- Needed: 200 a year, for the housing of a welding turntable.
- The housing is an upright box, 450 mm across flats, its four corners cut off by 50 mm. This part is the half of its wall that has the rear cover; another half closes the box.
- Top and bottom plates, 450 mm apart, are welded to its edges.
- A stiffening rib meets the inside of the wall at the middle of each corner flat.
- The cover is 130 x 160 mm. Its centre is on the rear face's centreline, 273 mm above the lower edge. Its four M5 screws are at ±55 mm across and ±70 mm up, and the wall must hold them.
- The fittings behind the cover need an opening of 80 x 110 mm.
- Load: about 3 kN downward, spread round the whole box.

A closed eight-sided wall can't come off the press brake's tool, so the box is split in two. I put the seams in the middle of two corner flats: each shell then has two whole faces, one whole flat and two half flats, made with four bends. 

The shell is laser-cut S235, 6 mm thick, bent to an 8 mm inside radius. The load hardly matters: this half's 1.5 kN, on the 4,400 mm2 of wall left beside the window, is 0.3 MPa. The thickness comes from the cover's screws, which get 6 mm of M5 thread in the wall itself, with no nuts to hold inside.

The window is 90 x 120 mm with 10 mm corners. It clears the fittings and leaves the cover a 20 mm lap all round, with the threads in the middle of it. The second face stays plain.

The part in CadQuery (millimetres):

```python
"""Rear shell."""

from math import cos, radians, sin
import cadquery as cq

TUBE_H = 100
FOOT_T = 20
PAD_T = 16
BASE_T = 16
BODY, BODY_CLIP, BODY_H = 450, 50, 450
WALL, BEND_R = 6, 8
Z_PAD = FOOT_T + TUBE_H
Z_BASE = Z_PAD + PAD_T
Z_BODY = Z_BASE + BASE_T
COVER_M, COVER_EDGE, COVER_LAP = 5, 10, 20
REAR_W, REAR_H, REAR_Z = 130, 160, 425


def polar(r, angle):
    return r * cos(radians(angle)), r * sin(radians(angle))


def cover_screws(w, h, across, up):
    """Places round a cover's rim: so many across, so many up."""
    a, b = w / 2 - COVER_EDGE, h / 2 - COVER_EDGE
    return [(a * (2 * i / (across - 1) - 1), b * (2 * j / (up - 1) - 1)) for j in range(up) for i in range(across) if i in (0, across - 1) or j in (0, up - 1)]


REAR_SCREWS = cover_screws(REAR_W, REAR_H, 2, 2)


def clipped(w, h, clip):
    """The corners of a rectangle whose own corners are cut off at 45 degrees."""
    a, b = w / 2, h / 2
    return [(a, clip - b), (a, b - clip), (a - clip, b), (clip - a, b), (-a, b - clip), (-a, clip - b), (clip - a, -b), (a - clip, -b)]


REAR_OPENINGS = [(0, REAR_Z, REAR_W, REAR_H, REAR_SCREWS)]
WINDOW_R = 10


def shell_face(turn, z):
    """The outside of a shell's face, at a height above the floor."""
    return cq.Plane((*polar(BODY / 2, turn - 90), z - Z_BODY), (*polar(1, turn), 0), (*polar(1, turn - 90), 0))


openings = REAR_OPENINGS

half = (
    cq.Workplane("XY")
    .polyline(clipped(BODY, BODY, BODY_CLIP))
    .close()
    .extrude(BODY_H)
    .edges("|Z")
    .fillet(BEND_R + WALL)
    .faces("|Z")
    .shell(-WALL)
)
half = half.intersect(
    cq.Workplane("XY")
    .polyline([(-BODY, -BODY), (BODY, -BODY), (BODY, BODY)])
    .close()
    .extrude(BODY_H)
)

for turn, z, w, h, screws in openings:
    face = shell_face(turn, z)
    window = (
        cq.Workplane(face)
        .placeSketch(cq.Sketch().rect(w - 2 * COVER_LAP, h - 2 * COVER_LAP).vertices().fillet(WINDOW_R))
        .extrude(-WALL)
    )
    holes = cq.Workplane(face).pushPoints(screws).circle(COVER_M / 2).extrude(-WALL)
    half = half.cut(window).cut(holes)

result = half
```
